This small gear sits on the motor of a toy quadcopter's rotor drive, 400,000 a year. The motor's front face is the datum. From it stand a round nose, 2.5 mm across and 0.5 mm high, and a 1 mm shaft, 5 mm long, with a knurl of 1.08 mm between 2 and 4 mm. The mate is an acetal crown gear with 40 teeth of module 0.3, 20° pressure angle, for a ratio of 4 : 1. Its teeth lie 3.2 to 4.4 mm from the datum, with tips no nearer than 1.29 mm to the motor's axis and roots 2.01 mm from it. The drive runs dry at up to 44,000 rpm and passes 0.77 mN m when the rotor is blocked.

A ratio of 4 : 1 against 40 teeth leaves ten, which is few for a gear with a hole through it. I shift the profile outward by 0.3 module. The root circle grows to 2.34 mm, and 0.67 mm of wall remains round the bore. The tips, at 3.78 mm across, and the roots each clear the crown gear by at least 0.12 mm.

PA6 is tough, quiet against acetal and runs dry. It is injection moulded with teeth and bore in the same half of the mould, so that they run true at 44,000 rpm.

The bore is 0.99 mm and grips the knurl by 0.09 mm; a lead-in on the motor's side starts it straight. At 3.5 mm long, the pinion covers both the knurl and the whole width of the mating teeth, and stays clear of the motor's nose.

The part in FreeCAD (millimetres):

```python
"""Pinion. The origin is on its end toward the motor, 1.3 mm in front of the motor's front face; z points away from the motor."""

import math
import FreeCAD as App
import Part
from FreeCAD import Vector

MODULE = 0.3
PINION_TEETH = 10
PRESSURE = 20
SHIFT = 0.3
DEDENDUM = 1.4  # in modules: the tips stay clear when the mouldings are 0.1 off
PINION_L, PINION_BORE = 3.5, 0.99
BASE_R = MODULE * PINION_TEETH / 2 * math.cos(math.radians(PRESSURE))


def half_tooth(radius):
    """Half the angle, in radians, that a pinion tooth takes up at this radius."""
    involute = lambda angle: math.tan(angle) - angle
    pressure = math.radians(PRESSURE)
    return (math.pi / 2 + 2 * SHIFT * math.tan(pressure)) / PINION_TEETH + involute(pressure) - involute(math.acos(min(BASE_R / radius, 1)))


root, tip = MODULE * (PINION_TEETH / 2 + SHIFT - DEDENDUM), MODULE * (PINION_TEETH / 2 + SHIFT + 1)
flank = [BASE_R, MODULE * (PINION_TEETH / 2 + SHIFT), tip]
at = lambda radius, way: Vector(radius * math.cos(half_tooth(radius)), way * radius * math.sin(half_tooth(radius)), 0)
lower, upper = [Part.Arc(*[at(radius, way) for radius in flank]).toShape() for way in (-1, 1)]
end = Part.makeLine(at(tip, -1), at(tip, 1))
foot = Part.makePolygon([at(BASE_R, 1), at(root - 0.1, 1), at(root - 0.1, -1), at(BASE_R, -1)])
tooth = Part.Face(Part.Wire([lower, end, upper] + foot.Edges)).extrude(Vector(0, 0, PINION_L))

teeth = [tooth.rotated(Vector(0, 0, 0), Vector(0, 0, 1), i * 360 / PINION_TEETH) for i in range(PINION_TEETH)]
pinion = Part.makeCylinder(root, PINION_L).multiFuse(teeth).removeSplitter()
pinion = pinion.cut(Part.makeCylinder(PINION_BORE / 2, PINION_L))
pinion = pinion.cut(Part.makeCone(PINION_BORE / 2 + 0.15, PINION_BORE / 2, 0.3))

result = pinion
Part.show(result)
```
